Inside the coil of a relay's magnet, the core leads flux from a 1.2 mm thick steel yoke to a hinged armature, in a cabinet at -10 to 50 °C. Measured from the yoke's inner face, it is held in a 3 mm hole through the yoke, with 0.8 mm free behind; it passes a bobbin 13.4 mm long with a 4.1 mm bore, traps it by squeezing four pips on a 5.85 mm circle down to 0.2 mm, and ends in a pole face at 14.6 mm. The armature closes on that face from 0.43 mm away at its centre, pulled by 158 ampere-turns, or about 103 when hot and on low supply, and about 18 N mm of spring and contact force must free it again; 300,000 cores are needed a year.

With only about 103 ampere-turns in the worst case, the air gap is what limits the pull. I therefore give a 4 mm shank a 7.2 mm pole, which has 7.2² / 4² = 3.2 times its section. The same head covers the bobbin's pips and traps it: 13.6 mm lies between head and shoulder, 0.2 mm more than the bobbin's length.

At 300,000 a year this is a cold-headed part in C10C. One blow extrudes a 2.8 mm stub and a second heads the pole; the 1 mm thick head takes only 3.2 mm of 4 mm wire. Riveting swells the stub to fill the yoke's 3 mm hole, and gives it a head 4 mm across and 0.45 mm high, which fits the 0.8 mm behind the yoke.

Annealing softens the steel magnetically, and nickel keeps off rust. Only that plating parts the closed armature from the pole. I estimate 2 N mm of remanence against the 18 N mm that opens it, still to be tested.

The model, in build123d:

```python
"""Core."""

from build123d import *

ON_Z = (Align.CENTER, Align.CENTER, Align.MIN)
YOKE_T = 1.2
BACK_Y = -11.6
POLE_Y = 4.2
CORE_D, POLE_D, POLE_T, STUB_D = 4, 7.2, 1, 3
CORE_RIVET = (4, 0.45, 0.2)  # closing head across and high, play of the shank before it is upset
BOBBIN_Y = BACK_Y + YOKE_T
CORE_L = POLE_Y - POLE_T - BOBBIN_Y


def plug_plane(z):
    return Plane.XY.offset(z)


def rivet(d, grip, head, upset):
    """A shank below z = 0 that fills its hole, with its closing head; or the thinner, plain one that gives both."""
    head_d, head_h, play = head
    steps = [(d, grip), (head_d, head_h)] if upset else [(d - play, (d**2 * grip + head_d**2 * head_h) / (d - play) ** 2)]
    with BuildPart() as shank:
        for level, (across, length) in zip((0, -grip), steps):
            with BuildSketch(plug_plane(level)):
                Circle(across / 2)
            extrude(amount=-length)
    return shank.part


upset = True

with BuildPart() as core:
    Cylinder(CORE_D / 2, CORE_L, align=ON_Z)
    with Locations((0, 0, CORE_L)):
        Cylinder(POLE_D / 2, POLE_T, align=ON_Z)
    fillet(core.edges().sort_by(Axis.Z)[-1], 0.2)
    add(rivet(STUB_D, YOKE_T, CORE_RIVET, upset))

result = core.part
```
